Under the seat of a fishing box is a drawer housing, 280 mm from front to back. One end is open for the drawer; this part closes the other. 3,000 a year.

- Height 58 mm, to match the two long walls, whose ends butt on its inner face. These walls are extruded, with a groove along each inner edge for the panels.
- Each long wall has two 2.8 mm screw ports in its end, 5 mm in from the housing's outer face and 15 and 43 mm above the lower edge.
- Moulded corner blocks lie against its outer face. There is 9 mm between them and the long walls, and 3.5 mm screws pass from block to port.
- Floor and top panels, 1.2 mm thick, reach 3.5 mm past its inner face. The floor's underside is 1.2 mm above the lower edge, and the top panel's upper face 1.5 mm below the upper edge.
- The seat's rim stands on its upper edge and may press with 600 N.
- Outdoors and wet.

The long walls already need an extrusion 58 mm high with panel grooves, so this end is a 280 mm length of the same 6063-T6 profile, anodised black. It needs no die of its own.

The profile is 9 mm deep, with a 1.2 mm web near its ribbed outer face. A groove along each edge, 1.5 mm high and 4 mm deep, takes the panels with 0.5 mm to spare at their ends.

Four 3.8 mm holes, 270 mm apart and 15 and 43 mm up, line up with the long walls' ports. They pass through the profile's own port ribs, which back the web nearly through the wall's depth, so the screws clamp without crushing it.

With 600 N at mid-length, the web and edge flanges alone see about 600 x 270 / 4 / 1,190 mm³ = 34 MPa, a small part of what the alloy takes.

The model, in CadQuery:

```python
"""Deep end wall."""

import cadquery as cq

SIDES = (-1, 1)
PILOT, CLEAR = 2.8, 3.8  # holes for 3.5 tapping screws
UNIT_D = 280
DEEP = 58
WALL_T = 9
WEB = 1.2
RIB = 0.8
GROOVE = 1.5
GROOVE_DEPTH = 4
PORT_Y, PORT_Z, PORT_D = 5, 15, 5.6


def profile():
    """A workplane across the wall, at its left end."""
    return cq.Workplane("YZ", origin=(-UNIT_D / 2, 0, 0))


def bar(y0, y1, z0, z1):
    """A rectangular bar along the whole wall."""
    return (
        profile()
        .moveTo((y0 + y1) / 2, (z0 + z1) / 2)
        .rect(y1 - y0, abs(z1 - z0))
        .extrude(UNIT_D)
    )


def ports(height):
    return sorted({PORT_Z, height - PORT_Z})


def ribbed_wall(height):
    """Ribbed outside, with a panel groove along each edge and open screw ports."""
    edge = 2 * WEB + GROOVE
    wall = bar(RIB, RIB + WEB, 0, height)
    for z, s in ((0, 1), (height, -1)):
        wall = (
            wall.union(bar(0, WALL_T, z, z + s * WEB))
            .union(bar(0, RIB, z, z + s * edge))
            .union(bar(WALL_T - GROOVE_DEPTH - WEB, WALL_T, z, z + s * edge))
            .cut(bar(WALL_T - GROOVE_DEPTH, WALL_T, z + s * WEB, z + s * (WEB + GROOVE)))
        )
    for z in ports(height):
        pilot = profile().moveTo(PORT_Y, z).circle(PILOT / 2).extrude(UNIT_D)
        slot = (
            profile()
            .polyline([(PORT_Y, z - 0.7), (WALL_T, z - 1.2), (WALL_T, z + 1.2), (PORT_Y, z + 0.7)])
            .close()
            .extrude(UNIT_D)
        )
        wall = (
            wall.union(bar(0, RIB, z - 1.3, z + 1.3))
            .union(bar(RIB + WEB / 2, WALL_T, z - PORT_D / 2, z + PORT_D / 2))
            .cut(pilot)
            .cut(slot)
        )
        for rise in (-12.2, -6.5, 6.5, 12.2):
            wall = wall.union(bar(0, RIB, z + rise - 1, z + rise + 1))
    return wall


def end_holes(height):
    return [(s * (UNIT_D / 2 - PORT_Y), z) for s in SIDES for z in ports(height)]


holes = cq.Workplane("XZ").pushPoints(end_holes(DEEP)).circle(CLEAR / 2).extrude(-WALL_T)

result = ribbed_wall(DEEP).cut(holes)
```
